In a turbocharger's vacuum actuator a 6 mm steel rod slides 15 mm and swings up to 5 degrees in any direction, and this part guides it without lubrication at -40 to 125 °C. It turns between two conical steel seats made for a 13 mm ball with 0.6 mm of end play; measured from the ball's centre, the front seat's floor is 4.7 mm ahead, a sleeve with a 9.9 mm mouth between 7.2 and 7.8 mm behind must stop the swing at 5 degrees, and the rod's 11 mm collar comes to rest 9 mm behind with 30 N. At full travel the rod's thread and taper reach 0.5 mm behind the centre and must not touch the bearing surface; 200,000 a year.

Dry sliding, heat and volume point to an injection moulding in PPS-GF40. A ball of 6.5 mm radius, cut off 4.1 mm in front of its centre, turns in the seats. A nose 8.5 mm across at its tip reaches 9 mm back, where it takes the collar at about 1 MPa and meets the sleeve's mouth at 5 degrees.

Only the rear 7.5 mm of the bore bears on the rod, at 6.2 mm diameter. That land starts 1.5 mm behind the centre, 1 mm beyond the furthest point the rod's taper reaches. In front of it a 7 mm relief clears the thread by 0.5 mm all round.

The bore and nose have 0.08 mm of draft on the radius. The gate sits on a flat sunk 0.6 mm below the ball's surface, between the seats, so a stub of up to 0.5 mm cannot rub.

The part in CadQuery (millimetres):

```python
"""Rod guide. A ball that tilts with the rod; the rod's collar comes to rest on its nose."""

import cadquery as cq

BALL_R, GUIDE_FRONT, NOSE_D, NOSE_L, GUIDE_DRAFT = 6.5, 4.1, 8.5, 9, 0.08
GUIDE_BORE, LAND_L = 6.2, 7.5  # only this land in the nose bears on the rod, and only plain shank reaches it
RELIEF_D, LEAD_IN = 7, 1  # room for the rod's thread at full stroke
GATE_FLAT = BALL_R - 0.6  # a flat between the two seats keeps the gate's vestige, 0.5 at most, inside the ball

envelope = (
    cq.Workplane("XY", origin=(-BALL_R - 1, 0, 0))
    .box(BALL_R + 1 + GATE_FLAT, 2 * BALL_R + 2, 2 * GUIDE_FRONT, centered=(False, True, True))
)
nose = (
    cq.Workplane("XZ")
    .polyline([(0, 0), (NOSE_D / 2 + GUIDE_DRAFT, 0), (NOSE_D / 2, NOSE_L), (0, NOSE_L)])
    .close()
    .revolve(360, (0, 0), (0, 1))
)

# relief, lead-in and land
land = NOSE_L - LAND_L
bore = (
    cq.Workplane("XZ")
    .polyline([(0, -GUIDE_FRONT), (RELIEF_D / 2 + GUIDE_DRAFT, -GUIDE_FRONT), (RELIEF_D / 2, land - LEAD_IN),
               (GUIDE_BORE / 2 + GUIDE_DRAFT, land), (GUIDE_BORE / 2, NOSE_L), (0, NOSE_L)])
    .close()
    .revolve(360, (0, 0), (0, 1))
)

guide = cq.Workplane("XY").sphere(BALL_R).intersect(envelope).union(nose).cut(bore)

result = guide
```
